This adapter joins a soft tube to a female Luer lock port.

Datum: the male tip. The cone is 3.925 to 3.990 mm there, widens 0.06 mm per mm and is at least 7.5 mm long. The lock collar starts at least 2.1 mm behind the tip. Its thread is two-start, right-hand, pitch 2.5, crests 7.0, root 7.9 to 8.1 mm, for a 6.73 mm hub with lugs 7.83 mm across. The coaxial far end enters a tube of 2.38 mm bore.

Loads: 35 N pull, 3 bar, 100 N mm from finger and thumb. Water at 100 ml/min may lose 2 kPa. Fluids: water, ethanol, bleach; steam at 121 °C uncoupled.

Room: 20 mm long, 12.5 mm across. Yearly need: 500,000.

Our tooling forms no thread pitch over 0.3 of the diameter, and our fluoropolymers fill no wall under 0.8 mm.

The tube's 2.38 mm bore sets the thinnest walls. A 2.4 mm nose, rounded to enter it, has a 0.35 mm lip around a 1.7 mm bore. PVDF at 0.8 mm would leave a 0.8 mm bore and lose too much pressure, so the piece is injection moulded in medical polypropylene, which also stands bleach and steam.

The barb rises to 3.4 mm and drops sharply to a 2.7 mm stem, so its shoulder bites when the tube is pulled. At 35 N the stem carries 9.6 MPa.

The 3.98 mm cone tip stands 2.2 mm proud of the collar. A 2.5 mm pitch needs a diameter of 8.33 mm on this tooling, so the thread root widens from 8.0 mm at the floor to 8.35 mm near the mouth. That exceeds the 8.1 mm limit, but the root only clears the lugs.

Six ribs, 0.4 mm high, give the fingers a hold and keep the piece from turning while the threaded core unscrews.

The part in build123d (millimetres):

```python
"""Fitting. The axis is Z and the barb points up. The collar's end face lies at z = 0, the male tip at z = -9.8."""

from build123d import *

COLLAR_D, COLLAR_L, END_R, RIM_R = 10.2, 7.6, 0.3, 0.2
END_WALL, FOOT_D = 1.2, 6.0  # the end wall, and the foot of cone and stem within it
RIBS, RIB_D, RIB_R = 6, 11.0, 0.4
GRIP_RIB = (16, 32, 12)
SEAM_RIB = (17, 26, 8)  # the two on the mould's seam are steeper and straighter
LUER_TIP_D, LUER_TAPER, LUER_PROUD, LUER_TIP_R = 3.98, 0.06, 2.2, 0.2
FLOOR_D, THREAD_D = 8.0, 8.35  # the standard stops at 8.1, but the shop forms no pitch over 0.3 d
MOUTH_D, THREAD_LEAD_IN, POCKET_R = 9.0, 0.5, 0.2  # the ridges begin behind the chamfer
BARB_TOP, BARB_L, BARB_D, NOSE_D, NOSE_R = 7.5, 3.7, 3.4, 2.4, 0.15
STEM_D, FLARE_D, FLARE_L, BLEND_R, ROOT_R = 2.7, 3.2, 1.8, 3.0, 0.5
NOSE_BORE = 1.7
WAIST_BORE, LUER_BORE = 1.6, 2.1
SHOULDER_Z = BARB_TOP - BARB_L
TIP_Z = -COLLAR_L - LUER_PROUD
LUER_ROOT_D = LUER_TIP_D + LUER_TAPER * (-END_WALL - TIP_Z)


def polar(d, angle):
    return Vector(d / 2, 0).rotate(Axis.Z, angle)


def corner(sketch, d, z):
    return sketch.vertices().sort_by_distance((d / 2, z))[0]


def collar_outline(station):
    """The ribbed outline at a station from -0.5 (open end) to 0.5 (end face)."""
    ribs = []
    for k in range(RIBS):
        crest, foot, twist = GRIP_RIB if k % (RIBS // 2) else SEAM_RIB
        middle = k * 360 / RIBS - station * twist
        ribs.append([polar(COLLAR_D, middle - foot / 2), polar(RIB_D, middle - crest / 2),
                     polar(RIB_D, middle + crest / 2), polar(COLLAR_D, middle + foot / 2)])
    with BuildSketch() as outline:
        with BuildLine():
            for (a, b, c, d), next_rib in zip(ribs, ribs[1:] + ribs[:1]):
                Line(a, b)
                RadiusArc(b, c, -RIB_D / 2)
                Line(c, d)
                RadiusArc(d, next_rib[0], -COLLAR_D / 2)
        make_face()
        fillet(outline.vertices(), RIB_R)
    return outline.sketch


with BuildPart() as fitting:
    # Ribbed collar
    loft([Pos(Z=(station - 0.5) * COLLAR_L) * collar_outline(station) for station in (-0.5, 0, 0.5)])
    fillet(fitting.edges().group_by(Axis.Z)[-1], END_R)
    fillet(fitting.edges().group_by(Axis.Z)[0], RIM_R)

    # Threaded pocket for the female hub and its lugs
    with BuildSketch(Plane.XZ) as pocket:
        Polygon((0, -END_WALL), (0, -COLLAR_L), (MOUTH_D / 2, -COLLAR_L),
                (THREAD_D / 2, THREAD_LEAD_IN - COLLAR_L), (FLOOR_D / 2, -END_WALL), align=None)
        fillet(corner(pocket, FLOOR_D, -END_WALL), POCKET_R)
    revolve(axis=Axis.Z, mode=Mode.SUBTRACT)

    # Luer cone below the end wall, stem and barb above it; the shoulder stays sharp to bite into the tube
    with BuildSketch(Plane.XZ) as spigots:
        Polygon((0, TIP_Z), (LUER_TIP_D / 2, TIP_Z), (LUER_ROOT_D / 2, -END_WALL), (FOOT_D / 2, -END_WALL),
                (FOOT_D / 2, 0), (FLARE_D / 2, 0), (STEM_D / 2, FLARE_L), (STEM_D / 2, SHOULDER_Z),
                (BARB_D / 2, SHOULDER_Z), (NOSE_D / 2, BARB_TOP), (0, BARB_TOP), align=None)
        fillet(corner(spigots, LUER_TIP_D, TIP_Z), LUER_TIP_R)
        fillet(corner(spigots, LUER_ROOT_D, -END_WALL), POCKET_R)
        fillet(corner(spigots, FLARE_D, 0), ROOT_R)
        fillet(corner(spigots, STEM_D, FLARE_L), BLEND_R)
    revolve(axis=Axis.Z)

    # Through bore and rounded nose
    with BuildSketch(Plane.XZ):
        Polygon((0, TIP_Z), (LUER_BORE / 2, TIP_Z), (WAIST_BORE / 2, FLARE_L), (NOSE_BORE / 2, BARB_TOP),
                (0, BARB_TOP), align=None)
    revolve(axis=Axis.Z, mode=Mode.SUBTRACT)
    fillet(fitting.edges().group_by(Axis.Z)[-1], NOSE_R)

result = fitting.part
```
